Between the shoulder and elbow housings of a robot arm, a straight link must carry 56 Nm of bending with its ends tilting by no more than 0.5 mrad to each other, and let the arm's wires through. From the shoulder housing's face as datum, its socket is 73 mm in bore and 11.5 mm deep, with six radial M4 screws 5.45 mm inside the face; the elbow housing's face is at 116.85 mm, with a socket of 58 mm bore, 9 mm deep, and six radial M3 screws 4.2 mm inside. The housings are 85 and 68 mm across at these faces, both sets of screws start at 30° and are 60° apart, and 200 links are needed a year.

Tilt decides the section. A tube of 66 mm outside and 60 mm inside in aluminium tilts by 56 Nm × 117 mm / EI = 0.32 mrad. One of 54 mm with the same 3 mm wall would reach 0.6 mrad and miss the limit. Nominal stress stays under 10 MPa.

The link is round throughout, so it is turned from 6061. Each end has a spigot with 0.05 mm of play in its socket, 10.5 mm long at the shoulder and 8 mm at the elbow, both short of the socket's floor. Collars of 85 and 68 mm bear on the housing faces and match their outsides, and rounded flares lead down to the 66 mm tube.

At the elbow a 60 mm bore would break through the 58 mm spigot. There the bore narrows to 49 mm, which leaves a 4.5 mm wall for the M3 threads. The wires pass easily.

The part in FreeCAD (millimetres):

```python
"""Upper arm tube."""

import math
import FreeCAD as App
import Part
from FreeCAD import Vector

LEAD_IN = 0.4
SLIP = 0.05  # comes off the shaft in a sliding or bonded fit


def polar(radius, angle):
    return (radius * math.cos(math.radians(angle)), radius * math.sin(math.radians(angle)))


SHOULDER_OFFSET = 119.8
UPPER_ARM = 243.65


class Size:
    """One of the three joint modules. z runs from the output face to the cap, the branch points along +x."""

    def __init__(self, branch, branch_face, spigot, band, seam_screw):
        self.branch = branch  # radius of the branch
        self.branch_face = branch_face
        self.spigot = spigot  # diameter of the seam's pilot
        self.band = band  # width of the seam ring
        self.seam_screw = seam_screw

    @property
    def seam_screw_z(self):
        return -self.band / 2 - 0.2


LARGE = Size(branch=42.5, branch_face=SHOULDER_OFFSET - 57, spigot=73, band=10.5, seam_screw=(4, 12))
MEDIUM = Size(branch=34, branch_face=64, spigot=58, band=8, seam_screw=(3, 10))
UPPER_TUBE = 66
UPPER_BORE = 60
SPIGOT_WALL = 4.5
UPPER_TUBE_LENGTH = UPPER_ARM - LARGE.branch_face - MEDIUM.branch_face


def half_section(points):
    """The (radius, z) outline of a round piece; a third number chamfers that corner, or rounds it if negative."""
    vertices = [Vector(p[0], 0, p[1]) for p in points]
    corners = []  # where each corner begins and ends, and the edge between
    for k, p in enumerate(points):
        corner = vertices[k]
        if len(p) < 3:
            corners.append((corner, corner, None))
            continue
        size = p[2]
        back = (vertices[k - 1] - corner).normalize()
        ahead = (vertices[(k + 1) % len(vertices)] - corner).normalize()
        if size > 0:
            start, end = corner + back * size, corner + ahead * size
            edge = Part.LineSegment(start, end).toShape()
        else:
            radius = -size
            half = back.getAngle(ahead) / 2
            reach = radius / math.tan(half)
            start, end = corner + back * reach, corner + ahead * reach
            middle = corner + (back + ahead).normalize() * (radius / math.sin(half) - radius)
            edge = Part.Arc(start, middle, end).toShape()
        corners.append((start, end, edge))
    edges = []
    for k, (start, end, edge) in enumerate(corners):
        edges.append(Part.LineSegment(corners[k - 1][1], start).toShape())
        if edge:
            edges.append(edge)
    return Part.Face(Part.Wire(edges))


def bore(diameter, depth, place):
    """A radial hole that runs inward from its place on a round wall."""
    return Part.makeCylinder(diameter / 2, depth, place, Vector(-place.x, -place.y, 0))


def seam_holes(radius, z):
    """The six radial screw places of a seam."""
    return [Vector(*polar(radius, angle), z) for angle in range(30, 360, 60)]


diameter = UPPER_TUBE
hole = UPPER_BORE
length = UPPER_TUBE_LENGTH
near = LARGE
far = MEDIUM

outside, inside = diameter / 2, hole / 2
ends = []
for size in (near, far):
    spigot, throat = (size.spigot - SLIP) / 2, min(size.spigot / 2 - SPIGOT_WALL, inside)
    flare = size.branch - outside
    points = [(inside, 10 + inside - throat), (throat, 10)] if throat < inside else []
    ends.append(points + [(throat, -size.band, LEAD_IN), (spigot, -size.band, 0.6), (spigot, 0), (size.branch, 0),
                          (size.branch, 6, -4), (outside, 8 + flare, -6)])

section = half_section(ends[0] + [(r, length - z, *corner) for r, z, *corner in reversed(ends[1])])
tube = section.revolve(Vector(0, 0, 0), Vector(0, 0, 1), 360)
holes = []
for size, z in ((near, near.seam_screw_z), (far, length - far.seam_screw_z)):
    for place in seam_holes(size.spigot / 2, z):
        holes.append(bore(size.seam_screw[0], 8, place))

result = tube.cut(holes)
Part.show(result)
```
